Both open ends of a robot arm, a hollow profile 142 x 54 mm with 8 mm corners, need a neat closure that a fitter can take off, and that takes no load but a knock. From the middle of the section, the profile has a side chamber from 34 to 67 mm out on each side and 45 mm high, under and over which the walls are 4.5 mm thick; the lower wall has a countersunk M3 hole at ±52 mm, 7 mm in from the end. A gear turns further in, so nothing may reach into the middle of the profile, or more than 15 mm into the side chambers, and 800 are needed a year.

The end face should show no screws, and the holes given are in the lower wall. So the cap needs something inside the profile for them to pull on: two lugs, one in each side chamber.

Cap and lugs are milled in one piece from 6061 flat bar. The plate is 3 mm thick and repeats the profile's outline. Each lug is 12 mm wide and 12 mm deep, inside the 15 mm allowed, with an M3 thread 8.5 mm long from below.

The lugs bear on the lower wall only. They start 0.1 mm above it, so the screws pull them down, and end 2.5 mm short of the upper wall. Touching both would mean fitting each cap to the height of an extruded chamber.

The model, in CadQuery:

```python
"""End cap."""

import math
import cadquery as cq

PITCH = 0.5  # ISO metric coarse, M3
DRILL_POINT = 140

ARM_HALF = 71
ARM_H = 54
ARM_R = 8
END_CAP_T = 3
ARM_WALL = 4.5
LUG_X, LUG_W, LUG_DEPTH, LUG_SCREW, LUG_ROOM = 52, 12, 12, 7, 2.5  # the lugs of an end cap bear on the lower wall only
LUG_LOW, LUG_HIGH = ARM_WALL + 0.1 - ARM_H / 2, ARM_H / 2 - ARM_WALL - LUG_ROOM
SCREW_D, SCREW_DEPTH = 3, 8.5


def end_cap_screw():
    """A tapped hole that goes up from its mouth at the origin."""
    r = SCREW_D / 2
    core = (SCREW_D - PITCH) / 2
    drilled_depth = SCREW_DEPTH + 1.5 * PITCH + 0.1
    tip = drilled_depth + core / math.tan(math.radians(DRILL_POINT / 2))
    return (
        cq.Workplane("XZ")
        .polyline([(0, -0.2), (r, -0.2), (r, SCREW_DEPTH), (core, drilled_depth), (0, tip)])
        .close()
        .revolve(360, (0, 0), (0, 1))
    )


plate = (
    cq.Workplane("XZ")
    .rect(2 * ARM_HALF, ARM_H)
    .extrude(-END_CAP_T)
    .edges("|Y")
    .fillet(ARM_R)
)

lug = (
    cq.Workplane("XZ")
    .center(0, (LUG_LOW + LUG_HIGH) / 2)
    .rect(LUG_W, LUG_HIGH - LUG_LOW)
    .extrude(LUG_DEPTH)
    .edges("|Y")
    .fillet(2)
    .cut(end_cap_screw().translate((0, -LUG_SCREW, LUG_LOW)))
)

result = plate.union(lug.translate((LUG_X, 0, 0))).union(lug.translate((-LUG_X, 0, 0)))
```
